- Holds a zoom or thermal camera still inside its housing, on a robot that drives over joints in the floor. The picture must not shake.
- Datum: the inner face of the housing's rear plate, on the housing's centre line. Distances run forward.
- Camera: up to 0.29 kg, centred on the centre line, about 94 mm forward with its lens. Its flat underside is 28 mm below the centre line, with two M3 threads, 6 mm deep, at 68 and 100 mm forward on the middle line.
- Rear plate: two M4 screws come through it, 7 mm to each side and 33 below the centre line, and reach 11.5 mm in. It is the only support, so that camera and plate draw out together.
- Room: down to 50 mm below the centre line, 16 to each side, 118 forward.
- Dry inside. 120 a year.

The camera hangs from the rear plate alone, so this is a cantilever, and stiffness sizes it. A solid bar of 25 × 10 mm is the plainest answer: sawn from flat stock, drilled and tapped in a jig, and tumbled.

With 2.8 N at 94 mm, the bar, of aluminium 6061-T6, sags 0.0054 mm. That alone would put its first bending near 210 Hz, but the camera's centre stands 33 mm above the bar's middle and the camera nods as the bar bends, which brings it down to about 170 Hz on a rigid plate. A 3 mm sheet of the same width would be 37 times softer and come down to about 28 Hz, where wheels and floor joints can shake it.

The 10 mm thickness also gives the end face room for two M4 threads, with 3 mm of metal above and below each. They are tapped 13 mm deep, 14 mm apart.

The bar is 112 mm long, 12 mm past the front camera screw. The two 3.4 mm holes are drilled through from below, so a 14 mm screw takes 4 mm of the camera's thread. One bar suits both cameras.

The part in OpenSCAD (millimetres):

```openscad
// Camera tray. Its origin is the brief's datum; y points up, and forward is -z.

$fn = 96;
eps = 0.01;

SIDES = [-1, 1];
PITCH = 0.7;  // M4
CORE = 3.3;   // M4
CLEAR = 3.4;  // M3
TRAY_W = 25;  // a solid bar, so that the zoom camera stays still
TRAY_L = 112;
TRAY_T = 10;
TRAY_Z = -28;

module tray_screws() {
    for (s = SIDES)
        translate([s * 7, TRAY_Z - TRAY_T / 2, 0])
            children();
}

module tray_camera_holes() {
    for (z = [68, 100])
        translate([0, TRAY_Z - TRAY_T, -z])
            rotate([90, 0, 0])
                children();
}

module drill(d, depth, above = eps) {
    translate([0, 0, -depth])
        cylinder(d = d, h = depth + above);
}

// Blind tapped holes; the core hole runs three pitches further.
module tap(m, depth) {
    drill(m, depth);
    drill(CORE, depth + 3 * PITCH);
}

module tray() {
    difference() {
        translate([-TRAY_W / 2, TRAY_Z - TRAY_T, -TRAY_L])
            cube([TRAY_W, TRAY_T, TRAY_L]);
        tray_screws() tap(4, 13);
        tray_camera_holes() drill(CLEAR, TRAY_T + eps);
    }
}

tray();
```
